We need the foot of a robot's pedestal, the piece that stands on the concrete. A square steel tube, 500 mm across with a 12 mm wall, is welded on centrally and is closed at its top. The installer uses M20 anchors; where they go is up to you, but he needs room for a socket beside the column. The fixing must stay within 800 x 800 mm.

The robot weighs 850 kg and tips the foot with up to 8 kN m in any direction. If it runs into its end stop it also twists the foot with 20 kN m. The place is indoors and dry, and cleaners wipe round the foot by hand. 500 a year.

Tipping decides the spread. I cut a 700 mm square from 20 mm S235 plate by laser, with eight 22 mm holes: four at the corners and four midway, in rows 610 mm apart. Three anchors then share 8 kN m / 0.61 m, or 4.4 kN each; tipped over a corner, the worst takes about 6. The twist puts up to 8 kN across an anchor.

The hole centres lie 55 mm outside the column's face, which leaves room for weld and socket. Over that overhang three anchors bend the plate with 0.72 kN m, about 15 MPa across its full width, so 20 mm is there for stiffness rather than strength. A 60 mm hole in the middle vents the column, which would otherwise be sealed by welding. The corners are rounded to 20 mm and the outer edges chamfered 0.4 mm on both sides, for the cleaners' hands. Paint finishes it.

The model, in CadQuery:

```python
"""Floor plate."""

from math import cos, radians, sin
import cadquery as cq

EDGE_BREAK = 0.4  # on the cut edges of pieces too large to tumble; it is drawn on the rims of the flat plates only
CLEARANCE = {3: 3.4, 4: 4.5, 5: 5.5, 6: 6.6, 8: 9, 10: 11, 12: 13.5, 20: 22}


def polar(radius, angle, at=(0, 0)):
    return at[0] + radius * cos(radians(angle)), at[1] + radius * sin(radians(angle))


def bolt_circle(pcd, count, first=0, at=(0, 0)):
    return [polar(pcd / 2, first + 360 * k / count, at) for k in range(count)]


def grid(width, height, at=(0, 0)):
    return [(at[0] + i * width / 2, at[1] + j * height / 2) for i, j in ((-1, -1), (1, -1), (1, 1), (-1, 1))]


FLOOR_PLATE, FLOOR_T, FLOOR_R = 700, 20, 20
ANCHORS = grid(610, 610) + bolt_circle(610, 4)
VENT_D = 60

plate = (
    cq.Workplane("XY")
    .box(FLOOR_PLATE, FLOOR_PLATE, FLOOR_T, centered=(True, True, False))
    .edges("|Z")
    .fillet(FLOOR_R)
    .faces("|Z")
    .edges()
    .chamfer(EDGE_BREAK)
    .faces(">Z")
    .workplane(origin=(0, 0, 0))
    .hole(VENT_D)
    .pushPoints(ANCHORS)
    .hole(CLEARANCE[20])
)

result = plate
```
